The navigation scanner needs a stand on the roof of the mast-head housing. The stand is made of two like halves, left and right, and you design the half.

Datum: the roof's surface, 1,915 mm above the floor, under the scanner's middle.
- Scanner: 0.8 kg, foot 96 × 156 mm (long side across the truck), M5 screws at ±38 mm along and ±68 mm across. Its window lies 62 to 111 mm above its foot, its top at 118.
- The window must be at least 2,100 mm above the floor, to look over people, and the top must pass a 2,500 mm door.
- The 6 mm cable comes through the roof 100 mm to one side of the middle and has to run under cover.
- A beacon stands on the roof, its nearest side 147 mm across from the middle.
- The roof is a 4.76 mm plate of S235, and the stand is welded to it.

Allow a 200 N knock at the stand's top. 400 halves a year.

Two legs and a top make an open frame that the cable can climb inside. Each half is one leg and half of the top, bent once from 4.76 mm S235; the two are welded together along the middle. The scanner's foot lies across that weld, so it is ground flush on top. As a single U it would hardly bend: with 236 mm legs on a 240 mm top, the first leg would swing back to within 3 mm of straight above the second bend line, into the press's upper tool.

At 236 mm high the scanner's window starts 2,213 mm above the floor, and its top is at 2,269. The 240 mm width puts the cable's roof hole inside the leg and still leaves 27 mm to the beacon. Legs 110 mm long carry the whole foot. If they stood as two free posts, a 200 N knock across would bend each with 23.6 Nm / 415 mm³ = 57 MPa.

Each half has two tapped M5 holes and a 16 mm cable hole. Only one cable hole is used, but the halves stay alike.

The part in CadQuery (millimetres):

```python
"""Pedestal."""

import cadquery as cq

T5 = 4.76
SIDES = (-1, 1)
SMALL_WAY_D = 16
PEDESTAL_SIZE = (110, 240, 236)
NAVIGATOR_SCREWS = [(a * 38, b * 68) for a in SIDES for b in SIDES]
NAVIGATOR_LEAD_Y = 88

long, wide, high = PEDESTAL_SIZE
# one of two halves that are welded together on top: a U so deep can't be bent
pedestal = (
    cq.Workplane("YZ")
    .polyline([
        (0, high),
        (wide / 2, high),
        (wide / 2, 0),
        (wide / 2 - T5, 0),
        (wide / 2 - T5, high - T5),
        (0, high - T5),
    ])
    .close()
    .extrude(long / 2, both=True)
)
pedestal = pedestal.edges("|X and >Y and >Z").fillet(5 + T5)
pedestal = pedestal.edges(cq.selectors.NearestToPointSelector((0, wide / 2 - T5, high - T5))).fillet(5)
pedestal = (
    pedestal.copyWorkplane(cq.Workplane("XY", origin=(0, 0, high)))
    .pushPoints([p for p in NAVIGATOR_SCREWS if p[1] > 0])
    .hole(5)
    .pushPoints([(0, NAVIGATOR_LEAD_Y)])
    .hole(SMALL_WAY_D)
)

result = pedestal
```
